Behind the rear spar of a drone's wing, near the root, the two skins need a rib to hold their shape and bring up to 1 kN of air load forward to the spar. The datum is the rear face of the steel plate in the spar, which is swept back 25° from square to the rib's fore-and-aft line. There the skins' inner faces are 139 mm apart; they close in straight lines to 55 mm apart at 437 mm aft and meet near 730 mm, while the spar's 4 mm flanges line both skins for the first 50 mm. Fourteen a year are needed, one for each wing.

With 1 kN over a web about 117 mm high and 2.5 mm thick, the shear is only 3.4 MPa. At the hole, where 46 mm of the web's height is left, it is at most 8.7 MPa, which is still little for this sheet. The thickness is there for stiffness and for folding. I cut the rib from 5052-H32, which takes the tight bends, and fold all its tabs from the one blank.

It stops 437 mm behind the plate. The web is still 34 mm high there, but it loses 19 mm in every 100, and by 600 mm a web with two bent tabs would have almost no height left.

At the front one tall tab, bent to the spar's 25° sweep, is bonded to the steel plate. Along each skin run three tabs 24 mm wide. They begin about 115 mm back, clear of the spar's flanges, and small gaps part them. The skins are straight here, so a few long tabs lie flat on them. A 44 mm hole lightens the web where it is still deep.

The part in CadQuery (millimetres):

```python
"""Trailing rib 1, where it stands in the left wing: x runs forward, y outward along the span, z up.

The rear face of the spar's steel plate meets the web at x = -4589, y = 790."""

import math
import cadquery as cq

BOND = 0.15  # adhesive between a skin and what it lies on
SPAN = 14500
THICKEST, STRAIGHT_FROM = 0.4, 0.6  # places on the chord of the symmetric aerofoil
HINGE_LINE, HINGE_REACH = 0.72, 70  # place on the chord; from the hinge to the rear spar
TRAILING_RIB = 790
TAB_LENGTH = 120
KINK = 440
ROOT_PLATE = 25
ROOT, TIP, THICKNESS = (500, 2700, 5205), (SPAN / 2, 7170, 7835), 0.095
SKIN, SPAR, SPAR_FLANGE, RIB, RIB_FLANGE = 2.5, 4, (76, 22), 2.5, 24
BEND_RADIUS = math.ceil(1.25 * RIB)
RIB_MARGIN = SKIN + BEND_RADIUS + RIB + 4
Z = cq.Vector(0, 0, 1)


def steps(first, last, count):
    return [first + (last - first) * k / count for k in range(count + 1)]


def point(y, u):
    """On the chord plane, at the share u of the chord."""
    (y0, nose0, tail0), (y1, nose1, tail1) = ROOT, TIP
    inner, outer = nose0 + (tail0 - nose0) * u, nose1 + (tail1 - nose1) * u
    return cq.Vector(-inner - (outer - inner) * (y - y0) / (y1 - y0), y, 0)


def chord(y):
    return point(y, 0).x - point(y, 1).x


def half(y, u):
    """Half the thickness, on the straight run to the trailing edge."""
    rise, edge = THICKNESS / 2 * chord(y), SKIN + BOND / 2
    bend = STRAIGHT_FROM - THICKEST
    fall = rise / (bend * (2 - THICKEST - STRAIGHT_FROM))
    return edge + 2 * fall * bend * (1 - u)


def height(x, y):
    return half(y, (point(y, 0).x - x) / chord(y))


def under(p, depth, side=1):
    """Over (side 1) or under (side -1) a point of the chord plane, depth inside the outer face."""
    x, y = p.x, p.y
    slope = math.hypot(height(x + 0.5, y) - height(x - 0.5, y), height(x, y + 0.5) - height(x, y - 0.5))
    return cq.Vector(x, y, side * (height(x, y) - depth * math.hypot(1, slope)))


def cap_width(y):
    """Of the wing spars' flanges."""
    wide, narrow = SPAR_FLANGE
    return wide + (narrow - wide) * (y - KINK) / (SPAN / 2 - KINK)


def flange(web, thickness, a, b, c, width, inside, neck=16):
    """A flange bent up from a web. Its outer face holds a and b, which lie in the web's plane, and c; inside is a point on the web."""
    normal, along = web.zDir, (b - a).normalized()
    way = ((c - a) - along * (c - a).dot(along)).normalized()
    if way.dot(normal) < 0:
        shift = way * (thickness / way.dot(normal))
        a, b, normal = a + shift, b + shift, normal * -1
    out = along.cross(normal)
    if out.dot(inside - a) > 0:
        out = out * -1
    angle, outer = math.atan2(way.dot(normal), way.dot(out)), BEND_RADIUS + thickness
    setback = outer * math.tan(angle / 2)
    cos, sin = math.cos(angle), math.sin(angle)

    def on_bend(radius, turn):
        return -setback + radius * math.sin(turn), outer - radius * math.cos(turn)

    plane = cq.Plane(origin=a, xDir=out, normal=out.cross(normal))
    return (
        cq.Workplane(plane)
        .moveTo(-neck, 0)
        .lineTo(-setback, 0)
        .threePointArc(on_bend(outer, angle / 2), on_bend(outer, angle))
        .lineTo(width * cos, width * sin)
        .lineTo(width * cos - thickness * sin, width * sin + thickness * cos)
        .lineTo(*on_bend(BEND_RADIUS, angle))
        .threePointArc(on_bend(BEND_RADIUS, angle / 2), on_bend(BEND_RADIUS, 0))
        .lineTo(-neck, thickness)
        .close()
        .extrude((b - a).dot(plane.zDir))
    )


def bonded_tab(web, thickness, side, first, last, width, inside, neck):
    """A flange that lies under a skin."""
    def surface(x, offset):
        return under(web.toWorldCoords((x, 0, offset)), SKIN + BOND / 3, side)

    a, b = surface(first, 0), surface(last, 0)
    out = (b - a).normalized().cross(web.zDir)
    if out.dot(inside - a) > 0:
        out = out * -1
    c = min(surface(first, width), surface(last, width), key=lambda p: (p - a).dot(out) / abs((p - a).dot(web.zDir)))
    return flange(web, thickness, a, b, c, width, inside, neck)


# the rear spar runs along the hinge line; the rib is bonded to the root plate in its channel
spar_way = (point(1, HINGE_LINE) - point(0, HINGE_LINE)).normalized()
floor = point(0, HINGE_LINE) + spar_way.cross(Z) * (HINGE_REACH - BOND - ROOT_PLATE - BOND)
front = floor + spar_way * ((TRAILING_RIB - floor.y) / spar_way.y)
rear = point(TRAILING_RIB, 0.88)

length = front.x - rear.x
web = cq.Plane(origin=front, xDir=(-1, 0, 0), normal=(0, 1, 0))
first, last = 8, length
middle = (front + rear) * 0.5


def web_half(x):
    return under(web.toWorldCoords((x, 0, RIB)), RIB_MARGIN).z


places = steps(first, last, 10)
result = (
    cq.Workplane(web)
    .spline([(x, web_half(x)) for x in places])
    .lineTo(last, -web_half(last))
    .spline([(x, -web_half(x)) for x in places[-2::-1]], includeCurrent=True)
    .close()
    .extrude(RIB)
)

# tabs under the skins, clear of the spar's flanges
start, end = first + 10 + 1.1 * cap_width(TRAILING_RIB) + 16, last - 6
stops = steps(start - 4, end + 4, math.ceil((end - start) / TAB_LENGTH))
for a, b in zip(stops, stops[1:]):
    for side in (1, -1):
        result = result.union(bonded_tab(web, RIB, side, a + 4, b - 4, RIB_FLANGE, middle, RIB_MARGIN + 4))

# tab on the spar
rise = Z * min(web_half(first) - 7, 60)
result = result.union(flange(web, RIB, front - rise, front + rise, front - spar_way, RIB_FLANGE, middle))

# lightening hole
diameter = round(min(1.2 * (half(TRAILING_RIB, 0.76) - RIB_MARGIN - 8), 0.07 * chord(TRAILING_RIB) * 4))
result = result.cut(
    cq.Workplane(web)
    .center(front.x - point(TRAILING_RIB, 0.76).x, 0)
    .circle(diameter / 2)
    .extrude(RIB)
)
```
